A 3.7 kg touch display stands above the deck of a driverless tug, and people will lean on its top edge with 200 N, 380 mm above the deck. Design the upright behind it, 100 a year: it stands on a 5 mm deck with four 6.6 mm holes on a 32 mm square, and its front face carries a 4 mm mounting plate by two M6 screws on its centreline, 158 and 292 mm above the deck. The upright must stay hidden behind the display, whose top is at 380 mm, and fitters should be able to adjust the display's height with a hand key.

Height adjustment points to a slotted profile: the plate's two screws go into nuts in the front slot and slide before they are tightened. A 45 mm section in 6063 is stock, so the mast needs only a saw cut and four threads.

Its four corner cores lie on the 32 mm square, and they are tapped M6, 18 mm deep, at the foot only. The push makes 200 x 0.38 = 76 N m there. With the mast tipping over its rear edge, each front screw pulls about 960 N, which 15 mm of thread in aluminium holds.

The mast is 302 mm long. That leaves 10 mm of slot above the upper screw's centre, enough for its nut, and keeps the top 78 mm below the display's.

The part in OpenSCAD (millimetres):

```openscad
// Monitor mast.

$fn = 96;
eps = 0.01;

TAP_DRILL = 5;  // M6
MAST_SIDE = 45;
MAST_HOLES = 32;
MONITOR_MAST_L = 302;
SLOT_LIP = 2.1;
SLOT = [[4.1, -eps], [4.1, SLOT_LIP], [8.25, SLOT_LIP], [8.25, 5.1], [4.3, 9]];  // half width, depth
MAST_CORNER = 1;
MAST_VOID = [12, 21];  // flat, width across flats
MAST_THREAD = 18;
CLEARANCE_D = 6;

// A square with its corners cut off.
module octagon(flat, across) {
    hull() {
        square([flat, across], center = true);
        square([across, flat], center = true);
    }
}

module slot() {
    polygon(concat(
        SLOT,
        [for (i = [len(SLOT) - 1 : -1 : 0]) [-SLOT[i][0], SLOT[i][1]]]
    ));
}

// The outline of a square profile with a T-slot in each face.
module slotted(side) {
    difference() {
        octagon(side - 2 * MAST_CORNER, side);
        for (a = [0 : 90 : 270])
            rotate(a) translate([0, -side / 2]) slot();
    }
}

module mast_section() {
    difference() {
        slotted(MAST_SIDE);
        octagon(MAST_VOID[0], MAST_VOID[1]);
    }
}

module mast(length) {
    difference() {
        linear_extrude(height = length) mast_section();

        for (x = [1, -1], y = [1, -1])
            translate([x * MAST_HOLES / 2, y * MAST_HOLES / 2, -eps]) {
                cylinder(d = TAP_DRILL, h = length + 2 * eps);
                cylinder(d = CLEARANCE_D, h = MAST_THREAD + eps);
            }
    }
}

mast(MONITOR_MAST_L);
```
